Between elbow and glove of a toy astronaut lies a hollow forearm, and this is its left front half, joined to the rear at y = 0, with z in mm from the forearm's top, and the wrist's end at −50. The elbow's 10 mm square stub comes down to z −13, below a ring whose flat underside is tilted 37° to the forearm; the rear half forks round the stub and brings 2.3 screws at (x, z) 0, −20 and −8.5, −35. In the wrist a 6.1 peg with an O-ring of 1.5 cord turns by hand, topped by a bush whose 12 mm flange starts 4.55 above the end, and a loose cuff with a 12.8 hole fits over the end and must not turn; 12 N may pull at the hand, and 100,000 are needed yearly.

A tug on the hand has to pass from wrist to elbow through two thin shells, so this half closes round both joints and its ribs reach in to them. It is moulded in ABS, 1.6 mm thick, with one pull along y.

At the wrist a rib, 4.4 mm high, carries half of an 8.3 mm bore. The bush's flange rests on top of it, so the glove can't be pulled out. On the 6.1 mm peg the O-ring is squeezed by about a quarter, and a lead-in of 0.5 mm over 1 mm lets it enter without being cut. A 12.6 mm spigot centres the cuff, and the front edge of the end steps up by about 7 mm to key it.

Left solid, the wrist's rib would be too thick to mould well: behind the bore it would be a block 4.4 mm through, 2.75 times the wall, which would sink, pull the bore out of round and hold up every shot while it cools. So the rib has a pocket from the front at mid-height, 8 mm wide and 1.8 mm high, whose inner end is curved round the bore. This leaves 1.6 mm behind the bore and about 1.3 mm above and below the pocket, less under its mouth, where the forearm's end is rounded. The thickest corners left, beside the bore, are about 2.7 mm; a flat-ended pocket would leave over 3 mm there. The pocket comes out with the same pull, and the cuff hides it.

The top is cut parallel to the elbow's ring, with a gap of 0.35 mm. A notch clears the stub, and a short rib backs its lower end with 0.1 mm to spare.

CAD program (CadQuery, mm):

```python
"""Left forearm front."""

import cadquery as cq
from math import acos, cos, hypot, pi, radians, sin, tan

WALL = 1.6
DRAFT, PIN_DRAFT = tan(radians(1.2)), tan(radians(0.65))
SMALL = 2.3                      # thread-forming screws
PILOT, PILOT_DEPTH = 1.8, 11
BEND = 37
ELBOW_DROP = 14
STUB = 5
STUB_Z = (-10, -11.4)
FOREARM_ROWS = [(-50, -16.6, 16.6, -16.8, 16.6, 3.1), (-39, -18.8, 18.8, -18, 18.2, 2.8), (-27, -19.8, 19.8, -18.4, 19, 2.5), (-15, -18.7, 18.7, -15.4, 19, 2.2),
                (-7, -16.2, 16.2, -10.8, 17.8, 2.1), (0, -13.4, 13.4, -7.4, 15.4, 2), (9.6, -10, 10, -5, 9.8, 2)]
WRIST_Z, WRIST_SPIGOT = -50, 12.6
WRIST_BORE = 8.3
WRIST_LIP, WRIST_LEAD = 1.1, (0.5, 1)                                 # the spigot's height; the O-ring's lead-in, across and along the bore
FOREARM_END = [(-40, -40), (-14.4, -43, 5), (-10.4, WRIST_Z, 4), (40, WRIST_Z)]    # (y, z) where forearm and cuff meet
FOREARM_SCREWS = [(0, -7, -20), (-8.5, -6, -35)]


def blend(rows, z):
    """The sizes at height z, on a curve that passes through the rows and never overshoots them; it runs straight on past the last."""
    rates = [[(v - u) / (b[0] - a[0]) for u, v in zip(a, b)] for a, b in zip(rows, rows[1:])]
    slopes = [rates[0], *([2 * p * q / (p + q) if p * q > 0 else 0 for p, q in zip(a, b)] for a, b in zip(rates, rates[1:])), rates[-1]]
    if not rows[0][0] <= z <= rows[-1][0]:
        end = 0 if z < rows[0][0] else -1
        return [v + rate * (z - rows[end][0]) for v, rate in zip(rows[end], slopes[end])]
    k = min(max(sum(r[0] <= z for r in rows) - 1, 0), len(rows) - 2)
    h = rows[k + 1][0] - rows[k][0]
    t = (z - rows[k][0]) / h
    return [(1 + 2 * t) * (1 - t) ** 2 * a + t * (1 - t) ** 2 * h * p + t * t * (3 - 2 * t) * b + t * t * (t - 1) * h * q
            for a, b, p, q in zip(rows[k], rows[k + 1], slopes[k], slopes[k + 1])]


def stations(rows, wall, count):
    """Sections at even steps, set in by wall; with wall they reach past the open ends."""
    reach = 2 * (wall > 0) + wall
    low, high = rows[0][0] - reach, rows[-1][0] + reach

    def section(share):
        z = low + (high - low) * (1 - cos(share * pi)) / 2
        size, below, above = blend(rows, z), blend(rows, z - 1.5), blend(rows, z + 1.5)
        for k in range(1, 5):
            size[k] += wall * hypot(1, (above[k] - below[k]) / 3) * (1 if k % 2 else -1)
        return size

    fine = [section(i / 400) for i in range(401)]
    run = [0]
    for a, b in zip(fine, fine[1:]):
        run.append(run[-1] + hypot(b[0] - a[0], max(abs(v - u) for u, v in zip(a[1:5], b[1:5]))))
    return [fine[min(sum(r <= run[-1] * i / (count - 1) - 1e-9 for r in run), 400)] for i in range(count)]


def arch(p):
    """A smooth cubic arch drawn by eight poles."""
    points = [p[0], (p[1] + p[2] * 2 + p[3]) * 0.25, (p[3] + p[4]) * 0.5, (p[4] + p[5] * 2 + p[6]) * 0.25, p[7]]
    tangents = [(p[1] - p[0]) * 3, None, (p[4] - p[3]) * 1.5, None, (p[7] - p[6]) * 3]
    return cq.Edge.makeSpline(points, tangents=tangents, parameters=[0, 1, 2, 3, 4], scale=False)


def front(past=0):
    """All that lies in front of the parting, or reaches past it."""
    return cq.Workplane("XZ", origin=(0, past, 0)).rect(200, 200).extrude(60)


def skin(rows, wall=0, count=16):
    """The front half of a smooth body through rows (z, x0, x1, y0, y1, fullness), with draft along y.
    With wall it is the room inside, which reaches past the parting and past an open end."""
    wires, base = [], 1.2
    for z, x0, x1, crown, _, fullness in stations(rows, wall, count):
        tilt = -1 + 2 * (z - rows[0][0]) / (rows[-1][0] - rows[0][0])
        corner = 2 ** (-1 / fullness)
        p = 2 * corner - 1.15
        q = (4 * corner - 1 - p) / 2
        poles = []
        for across, up in ((1, 0), (1, p), (q, q), (p, 1), (-p, 1), (-q, q), (-1, p), (-1, 0)):
            lean = DRAFT * abs(crown - base) * up
            x = (x0 + x1) / 2 + across * max((x1 - x0) / 2 - lean, 0.3)
            poles.append(cq.Vector(x, base + (crown - base) * up, z + lean * tilt))
        wires.append(cq.Wire.assembleEdges([arch(poles), cq.Edge.makeLine(poles[-1], poles[0])]))
    return cq.Workplane(obj=cq.Solid.makeLoft(wires)).intersect(front(0.6 * (wall > 0)))


def inset(corners, by):
    """The same corners, set in all round."""
    by *= 1 if sum(a[0] * b[1] - a[1] * b[0] for a, b in zip(corners, corners[1:] + corners[:1])) > 0 else -1
    moved = []
    for a, b, c in zip(corners[-1:] + corners[:-1], corners, corners[1:] + corners[:1]):
        u = cq.Vector(b[0] - a[0], b[1] - a[1]).normalized()
        v = cq.Vector(c[0] - b[0], c[1] - b[1]).normalized()
        shift = cq.Vector(-u.y - v.y, u.x + v.x) * (by / (1 + u.dot(v)))
        moved.append((b[0] + shift.x, b[1] + shift.y, *(max(r - by * (1 if u.cross(v).z > 0 else -1), 0.3) for r in b[2:])))
    return moved


def beyond_line(line, z, lift=0):
    """All between a line (y, z) or (y, z, radius), drawn out across x, and the height z."""
    corners = inset([*line, (line[-1][0], z), (line[0][0], z)], -lift)
    path = cq.Workplane("YZ", origin=(-40, 0, 0)).moveTo(*corners[-1][:2])
    for a, b, c in zip(corners[-1:] + corners[:-1], corners[:-1], corners[1:]):
        if len(b) == 2:
            path = path.lineTo(*b)
            continue
        at, r = cq.Vector(b[0], b[1]), b[2]
        u = cq.Vector(a[0] - b[0], a[1] - b[1]).normalized()
        v = cq.Vector(c[0] - b[0], c[1] - b[1]).normalized()
        half = acos(max(-1, min(1, u.dot(v)))) / 2
        start, end = at + u * (r / tan(half)), at + v * (r / tan(half))
        middle = at + (u + v).normalized() * (r / sin(half) - r)
        path = path.lineTo(start.x, start.y).threePointArc((middle.x, middle.y), (end.x, end.y))
    return path.close().extrude(80)


def pad(y, x0, x1, z0, z1, height, draft=0.7):
    """A rectangle raised from y toward the front, its sides leaning in by draft degrees (out, if negative)."""
    lean = 2 * height * tan(radians(draft))
    return (
        cq.Workplane("XZ", origin=((x0 + x1) / 2, y, (z0 + z1) / 2))
        .rect(x1 - x0, z1 - z0)
        .workplane(offset=height)
        .rect(x1 - x0 - lean, z1 - z0 - lean)
        .loft(ruled=True)
    )


def rib(y, x0, x1, z0, z1, height):
    """A rib, from its free edge to its thicker root."""
    return pad(y, x0, x1, z0, z1, height, -0.6)


def turned(profile, plane, at):
    """A profile of (radius, height) revolved about the plane's upright axis through a point."""
    return cq.Workplane(plane, origin=at).polyline(profile).close().revolve(360, (0, 0, 0), (0, 1, 0))


def boss(at, d, length, depth=PILOT_DEPTH):
    """A screw boss whose tip is at `at` and looks back, with a lead-in, a drafted bore and a root that lies length behind its mouth."""
    r, hole = d + 0.05, PILOT / 2
    return turned([(0, -depth), (hole - depth * PIN_DRAFT, -depth), (hole, -0.3), (hole + 0.25, 0), (r - 0.2, 0), (r, -0.3),
                   (r + length * PIN_DRAFT, -length), (0, -length)], "XY", at)


def forearm_top(gap):
    """All that lies above the forearm's oblique mouth."""
    return (
        cq.Workplane("XY", origin=(0, 0, -gap))
        .box(60, 60, ELBOW_DROP + 20 + gap, centered=(True, True, False))
        .rotate((0, 0, 0), (1, 0, 0), BEND)
    )


def forearm_body(wall=0):
    rows = [(WRIST_Z - 2, *FOREARM_ROWS[0][1:]), *FOREARM_ROWS[1:]]
    line = [(y, z + abs(y) * PIN_DRAFT, *r) for y, z, *r in [*FOREARM_END[:-1], (0, WRIST_Z), FOREARM_END[-1]]]
    return skin(rows, wall).cut(beyond_line(line, -70, wall)).cut(forearm_top(0.35 + wall))


low, z = STUB_Z[1], WRIST_Z

# the bosses and ribs grow out of the wall
fittings = [
    rib(0, -WRIST_BORE / 2 - 1.45, WRIST_BORE / 2 + 1.45, z, z + 4.4, 22),
    rib(-STUB - 0.1, -3.5, 3.5, low - 1.4, low - 0.2, 14),
    *(boss(at, SMALL, 18) for at in FOREARM_SCREWS),
]
room = forearm_body(WALL)
for fitting in fittings:
    room = room.cut(fitting)

spigot = turned([(0, -WRIST_LIP), (WRIST_SPIGOT / 2 - 0.3, -WRIST_LIP), (WRIST_SPIGOT / 2, 0.3 - WRIST_LIP), (WRIST_SPIGOT / 2, 1), (0, 1)],
                "YZ", (0, 0, z)).intersect(front())

# the wrist's bore with its lead-in, and a notch for the elbow's stub
r, (across, along) = WRIST_BORE / 2, WRIST_LEAD
bore = turned([(0, -WRIST_LIP - along), (r + 2 * across, -WRIST_LIP - along), (r, along - WRIST_LIP), (r, 5), (0, 5)], "YZ", (0, 0, z))
notch = pad(1, -STUB - 0.4, STUB + 0.4, -8, 3, STUB + 1.4)

# a pocket from the front, under the cuff, cores the wrist's rib and leaves a wall round the bore
pocket = pad(-4.5, -4, 4, z + 1.4, z + 3.2, 10, -0.7).cut(
    cq.Workplane("XY", origin=(0, 0, z)).circle(WRIST_BORE / 2 + WALL).extrude(5)
)

result = forearm_body().cut(room).union(spigot).cut(notch).cut(bore).cut(pocket)
```
